- Holds a small colour camera and lets it tilt between two fixed cheeks, 20.6 mm apart.
- Datum: where the tilt axis crosses the line of sight.
- Camera: 19 mm square board, front face 6 mm behind the datum, with four 1.6 × 6 thread-forming screws on a 15.8 mm square, put in from behind through 1.2 mm of board; their low heads are 2.4 mm across and 0.5 mm high. Barrel 11.3 mm across; its glass reaches 9.4 mm ahead of the datum and should not be the first thing hit.
- Pivots: one M2 screw through each cheek on the tilt axis, ending 6.8 mm from the middle, taken out and reset in service.
- A plate edge lies 12.4 mm from the tilt axis, above and behind; the back must pass it from 30° down to 34° up.
- Load: about 1 N in a 10 g landing, and knocks on the nose.
- Make 400 a year.

The camera sets most of this shape. I print it solid in PETG, on its back, so that the barrel bore stands upright and comes out round.

The body is 19 mm square like the board. Its rear edge turns at 11.2 mm from the tilt axis. The board and the low screw heads behind it reach 11.9 mm, and clear the plate at 12.4 mm by a little less than 0.5 mm; a head as wide but 1.3 mm high would reach 12.5 mm and strike it. In front it tapers to a round hood 13.8 mm across. The hood ends 10 mm ahead of the axis, 0.6 mm past the glass, and so takes the knock. The bore is 11.6 mm, which leaves the barrel 0.3 mm of play.

Pivot bosses 5.4 mm across end 20.2 mm apart, 0.2 mm from each cheek. They hold heat-set inserts, since a thread cut in plastic would wear as the friction is reset. Ribs behind the bosses and lugs in front tie them into the body. The camera screws cut their own threads in 1.3 mm holes.

The model, in build123d:

```python
"""Camera case. Looks along +z; it tilts about x."""

from build123d import *

SIDES = (-1, 1)
INSERT_D, INSERT_L = 3, 3  # M2 heat-set insert
LEAD_IN = 0.3
CHEEK_IN = 10.3
CASE_W, CASE_R, CASE_BACK, CASE_CONE, HOOD_D, HOOD_L, HOOD_BORE = 19, 1.6, -6, 6, 13.8, 10, 11.6  # 19 mm micro camera size
CASE_SCREWS, CASE_PILOT, CASE_BOSS_D, CASE_BOSS_X, CASE_RIB, CASE_LUG = 15.8, 1.3, 5.4, CHEEK_IN - 0.2, 4.4, 4.5
BASED = (Align.CENTER, Align.CENTER, Align.MIN)
HUNG = (Align.CENTER, Align.CENTER, Align.MAX)


def lead_in(d):
    """The chamfer at the mouth of a bore that runs down from z = 0."""
    Cone(d / 2 - 0.1, d / 2 + LEAD_IN, LEAD_IN + 0.1, align=HUNG, mode=Mode.SUBTRACT)


with BuildPart() as case:
    with BuildSketch(Plane.XY.offset(CASE_BACK)):
        RectangleRounded(CASE_W, CASE_W, CASE_R)
    extrude(amount=-CASE_BACK)
    with BuildSketch():
        RectangleRounded(CASE_W, CASE_W, CASE_R)
    with BuildSketch(Plane.XY.offset(CASE_CONE)):
        RectangleRounded(HOOD_D + 0.4, HOOD_D + 0.4, HOOD_D / 2 - 0.4)
    loft()
    Cylinder(HOOD_D / 2, HOOD_L, align=BASED)
    chamfer(case.edges().group_by(Axis.Z)[-1], 0.3)
    Cylinder(CASE_BOSS_D / 2, 2 * CASE_BOSS_X, rotation=(0, 90, 0))
    Box(2 * CASE_BOSS_X, CASE_RIB, -CASE_BACK, align=HUNG)  # ribs behind the pivot bosses
    with BuildSketch(Plane.XZ):  # lugs run from the bosses to the hood
        Trapezoid(2 * CASE_BOSS_X - 0.4, CASE_LUG, 75, align=(Align.CENTER, Align.MIN))
    extrude(amount=CASE_RIB / 2, both=True)
    with Locations((0, 0, CASE_BACK)):
        Cylinder(HOOD_BORE / 2, HOOD_L - CASE_BACK, align=BASED, mode=Mode.SUBTRACT)
    with Locations(Plane(origin=(0, 0, CASE_BACK), z_dir=(0, 0, -1))):
        lead_in(HOOD_BORE)
    with GridLocations(CASE_SCREWS, CASE_SCREWS, 2, 2):
        Cylinder(CASE_PILOT / 2, -2 * CASE_BACK, mode=Mode.SUBTRACT)
        with Locations((0, 0, -0.6)):
            Cylinder(2, CASE_CONE, align=BASED, mode=Mode.SUBTRACT)
    for s in SIDES:
        with Locations(Plane(origin=(s * CASE_BOSS_X, 0, 0), z_dir=(s, 0, 0))):
            Cylinder(INSERT_D / 2, INSERT_L + 0.8, align=HUNG, mode=Mode.SUBTRACT)

result = case.part
```
